- Closes a pocket electronics case from below and carries its board. Datum: centre of the underside, y to the rear.
- Top shell: meets at z = 6, outline 74 x 115. Its rebate, open to the inside, runs from x = ±35 to ±36, 1.4 high and 100.6 long.
- Board: 60 x 105, centred at y = -2.15, underside at z = 3.9, top at 5.5, holes at (±20, ±46). Two 2 mm pegs of the top shell, at (-26.5, 2) and (26.5, -40), come through it down to z = 3.1; the socket's four legs, at x = ±3.65 and y = -52.8 and -47.9, down to z = 3.2.
- Screws: 2.2 x 9.5, heads 4.2 x 1.83, driven from below into blind pilots that end at z = 12.3.
- Rear: two cable reliefs at x = ±11, centred on z = 6. Necks 10.5 x 7.2, sides leaning in 0.3 per mm of height; groove 1.8 wide, its outer face at y = 56.5; flanges inside the wall 15.5 x 7.6, 3.5 thick. Each pulls 40 N.
- Front: Mini-B socket 7.7 x 3.9, centred at z = 7.45, nose at y = -56.1. Plug grips reach 10.6 x 8.5; a tug on the plug is 30 N.
- Label 44 x 60 x 0.1 underneath.
- Indoor use; 10,000 a year.

The board has to be held firmly from below, and both end walls must open at the seam so that reliefs and socket can be laid in. I mould the shell in ABS, with a 2 mm floor and 1.6 mm end walls.

Four 7.2 mm posts reach the board's underside. Screw heads sit 2.2 mm up inside them, which leaves 1.7 mm of plastic under each head and puts the screw tip at 11.7, 0.6 short of the pilot's end. Three cross ribs, 1.1 mm thick, support the board between the posts. Two short ones stand under the socket, where a tug levers on the board.

Lips 0.9 mm thick and 1.2 mm high enter the top's rebate with 0.1 mm of side play. The rear openings clear the relief necks by 0.1 mm all round, so the flanges catch the wall. The label lies in a recess 0.25 mm deep, below the surface that rubs on a shelf.

CAD program (FreeCAD, mm):

```python
"""Bottom shell."""

import math
import FreeCAD as App
import Part
from FreeCAD import Vector

DRAFT = 1.5
LEAN = math.tan(math.radians(DRAFT))
LENGTH, WIDTH, SEAM = 115, 74, 6
FOOT_R = 5
RIM, END_SUNK = 1.5, 1  # the rear wall is sunk like the front one
WALL, END_WALL, ROOT_R = 2, 1.6, 0.5
PLAY = 0.1
END_OUT = LENGTH / 2 - END_SUNK
END_IN = END_OUT - END_WALL
LIP_T, LIP_H, LIP_L = 0.9, 1.2, 100
RIBS, RIB_T, RIB_L, RIB_PITCH = 3, 1.1, 56, 30
LABEL = (44, 60)
LABEL_R = 2
LABEL_SUNK = 0.25
BOARD_T = 1.6
BOARD_TOP = 5.5
BOARD_Z = BOARD_TOP - BOARD_T
SCREWS = [(x, y) for x in (-20, 20) for y in (-46, 46)]
SCREW_CLEAR = 2.5
HEAD_ROOM_D = 4.7
HEAD_SEAT = 2.2
POST_D = 7.2
MINI_OPENING = (6.9, 3.1)
SOCKET_T = 0.4
SOCKET_RIB_L, SOCKET_RIB_PITCH = 7, 4  # ribs under the board's edge take a tug on the plug
SOCKET_H = MINI_OPENING[1] + 2 * SOCKET_T
SOCKET_Z = BOARD_TOP + SOCKET_H / 2
WINDOW, PORT, PORT_SUNK = (8.6, 4.6), (12.4, 8.8), 0.6
LEAD_X = 11
RELIEF_NECK = (10.5, 7.2)


def extrude_polygon(points, direction):
    return Part.Face(Part.makePolygon(points + points[:1])).extrude(direction)


def prism(section, y0, y1, x=0, z=0):
    """A section square to the leads, extruded from y0 to y1."""
    corners, r = section  # r rounds the lower corners
    solid = extrude_polygon([Vector(x + u, y0, z + v) for u, v in corners], Vector(0, y1 - y0, 0))
    bottom = z + min(v for u, v in corners)
    edges = [
        e for e in solid.Edges
        if e.BoundBox.YLength > 1 and abs(e.CenterOfMass.z - bottom) < 0.01
    ]
    return solid.makeFillet(r, edges)


def opening_section(size, r):
    x, z = size[0] / 2, size[1] / 2
    return [(x, -z), (x, z), (-x, z), (-x, -z)], r


def case_section(inset=0):
    """The section of the case below the seam."""
    x = WIDTH / 2 - inset
    foot = x - LEAN * (SEAM - inset)
    return [(foot, inset), (x, SEAM), (-x, SEAM), (-foot, inset)], FOOT_R - inset


def relief_section(size, grow=0):
    """The lower half of a rounded section that is widest on the parting line."""
    x, z = size[0] / 2 + grow, size[1] / 2 + grow
    foot = x - 0.3 * z
    return [(foot, -z), (x, 0), (-x, 0), (-foot, -z)], 0.8


def drafted_rib(length, width, height, taper):
    """A rib centred on the origin that narrows upwards on all four sides."""
    x, y = length / 2, width / 2
    d = height * math.tan(math.radians(taper))
    rib = Part.makeWedge(-x, 0, -y, d - y, d - x, x, height, y, y - d, x - d)
    return rib.rotated(Vector(0, 0, 0), Vector(1, 0, 0), 90)


# the room inside, with drafted end walls
end_foot = END_IN - SEAM * math.tan(math.radians(1))
room = extrude_polygon(
    [
        Vector(-WIDTH / 2, y, z)
        for y, z in [(-end_foot, 0), (end_foot, 0), (END_IN, SEAM), (-END_IN, SEAM)]
    ],
    Vector(WIDTH, 0, 0),
).common(prism(case_section(WALL), -LENGTH, LENGTH))
end_edges = [
    e for e in room.Edges if e.BoundBox.YLength < 1 and e.BoundBox.ZMin < SEAM - 0.5
]
room = room.makeFillet(ROOT_R, end_edges)

# the hollow shell below the seam, with its ports
shell = prism(case_section(), -LENGTH / 2, LENGTH / 2).cut(room)
for end in (-1, 1):
    shell = shell.cut(prism(case_section(RIM), end * END_OUT, end * LENGTH))
shell = shell.cut(prism(opening_section(PORT, 1.6), -LENGTH, PORT_SUNK - END_OUT, z=SOCKET_Z))
shell = shell.cut(prism(opening_section(WINDOW, 0.8), -LENGTH, 1 - END_IN, z=SOCKET_Z))
for x in (-LEAD_X, LEAD_X):
    shell = shell.cut(prism(relief_section(RELIEF_NECK, PLAY), END_IN - 1, END_OUT, x=x, z=SEAM))

# lips
inside = WIDTH / 2 - WALL
lip = extrude_polygon(
    [
        Vector(inside, -LIP_L / 2, SEAM),
        Vector(inside + LIP_T, -LIP_L / 2, SEAM),
        Vector(inside + LIP_T - 0.1, -LIP_L / 2, SEAM + LIP_H),
        Vector(inside + 0.03, -LIP_L / 2, SEAM + LIP_H),
    ],
    Vector(0, LIP_L, 0),
)
shell = shell.multiFuse([lip, lip.mirror(Vector(0, 0, 0), Vector(1, 0, 0))])

# posts and ribs under the board
post_h = BOARD_Z - WALL
post_top_r = POST_D / 2 - post_h * math.tan(math.radians(1))
posts = [Part.makeCone(POST_D / 2, post_top_r, post_h, Vector(x, y, WALL)) for x, y in SCREWS]
ribs = [
    drafted_rib(RIB_L, RIB_T, post_h, 1).translated(
        Vector(0, (i - (RIBS - 1) / 2) * RIB_PITCH, WALL)
    )
    for i in range(RIBS)
]
shell = shell.multiFuse(posts + ribs).removeSplitter()
roots = App.BoundBox(
    -RIB_L / 2 - 1, 3 - END_IN, WALL - 0.1,
    RIB_L / 2 + 1, END_IN - 3, WALL + 0.1,
)
shell = shell.makeFillet(ROOT_R, [e for e in shell.Edges if roots.isInside(e.CenterOfMass)])

# two ribs behind the front wall, with their roots in the floor
root_z = WALL / 2
flare = (BOARD_Z - root_z) * math.tan(math.radians(0.5))
socket_rib_y = -END_IN - 0.2 + SOCKET_RIB_L / 2
socket_rib = drafted_rib(RIB_T + 2 * flare, SOCKET_RIB_L + 2 * flare, BOARD_Z - root_z, 0.5)
shell = shell.multiFuse(
    [
        socket_rib.translated(Vector(x, socket_rib_y, root_z))
        for x in (-SOCKET_RIB_PITCH / 2, SOCKET_RIB_PITCH / 2)
    ]
)

# screw holes, from below
for x, y in SCREWS:
    shell = shell.cut(Part.makeCylinder(SCREW_CLEAR / 2, BOARD_TOP, Vector(x, y, 0)))
    shell = shell.cut(Part.makeCylinder(HEAD_ROOM_D / 2, HEAD_SEAT, Vector(x, y, 0)))

# label recess
label = Part.makeBox(
    LABEL[0] + 1, LABEL[1] + 1, LABEL_SUNK, Vector(-(LABEL[0] + 1) / 2, -(LABEL[1] + 1) / 2, 0)
)
label = label.makeFillet(
    LABEL_R + 0.5, [e for e in label.Edges if e.BoundBox.ZLength > LABEL_SUNK / 2]
)
result = shell.cut(label).removeSplitter()
Part.show(result)
```
